A polishing head hangs on two ground 25.4 mm posts, which float through a crosshead against compression springs above and below it. This part goes on a post at the far end of each spring, four to a machine and 1,200 a year. The spring is 46 mm outside and 38 inside, and presses with up to 220 N. Behind the part stands a 44.5 mm clamping collar, or at the top a 37 mm washer. It must also end the float: motion stops when the crosshead's underside, or the 35 mm bush flange on its top, is 60 mm from the spring's resting face. At that stop half of the actuator's 2,000 N may arrive. The post's surface must not be scored.

One piece can seat the spring, keep it straight and be the stop. It is a flange with a long neck.

The neck is 60 mm long, so its end meets the crosshead exactly where the float must stop. At 35 mm across, it leaves 1.5 mm all round inside the spring and matches the bush flange. Its section is π/4 × (35² − 25.5²) = 450 mm², so 1,000 N gives about 2 MPa. Aluminium 6061 is ample, and it is softer than the ground post.

The flange is 50 mm across, 2 mm beyond the spring on each side. It is 8 mm thick, since at the top its rim overhangs the smaller washer. The bore has 0.08 mm of play, enough to slide on by hand, with chamfers at both ends.

It is turned and bored from bar, parted off and faced. The same piece serves above and below, turned over.

The part in build123d (millimetres):

```python
"""Spring seat. Its neck guides the spring and ends the float: the upper seats hang on the crosshead, and the lower ones meet it from below."""

from build123d import *

GUIDE_D = 25.4
SEAT_H = 8
SEAT_NECK_H = 60


def edges_of(points):
    return list(zip(points, points[1:] + points[:1]))


def outline(points, r=0):
    """A flat outline with its corners rounded."""
    with BuildSketch() as s:
        area = sum(a[0] * b[1] - a[1] * b[0] for a, b in edges_of(list(points)))
        Polygon(*(points if area > 0 else points[::-1]), align=None)
        if r:
            fillet(s.vertices(), r)
    return s.sketch


SEAT_D, SEAT_NECK = 50, 35
SEAT_OUTSIDE = [(SEAT_D - 1, -SEAT_H), (SEAT_D, 0.5 - SEAT_H), (SEAT_D, 0), (SEAT_NECK, 0), (SEAT_NECK, SEAT_NECK_H - 0.5), (SEAT_NECK - 1, SEAT_NECK_H)]
SEAT_INSIDE = [(GUIDE_D + 1, SEAT_NECK_H), (GUIDE_D + 0.08, SEAT_NECK_H - 0.5), (GUIDE_D + 0.08, 0.5 - SEAT_H), (GUIDE_D + 1, -SEAT_H)]
profile = SEAT_OUTSIDE + SEAT_INSIDE

with BuildPart() as p:
    with BuildSketch(Plane.XZ):
        add(outline([(d / 2, z) for d, z in profile]))
    revolve(axis=Axis.Z)

result = p.part
```
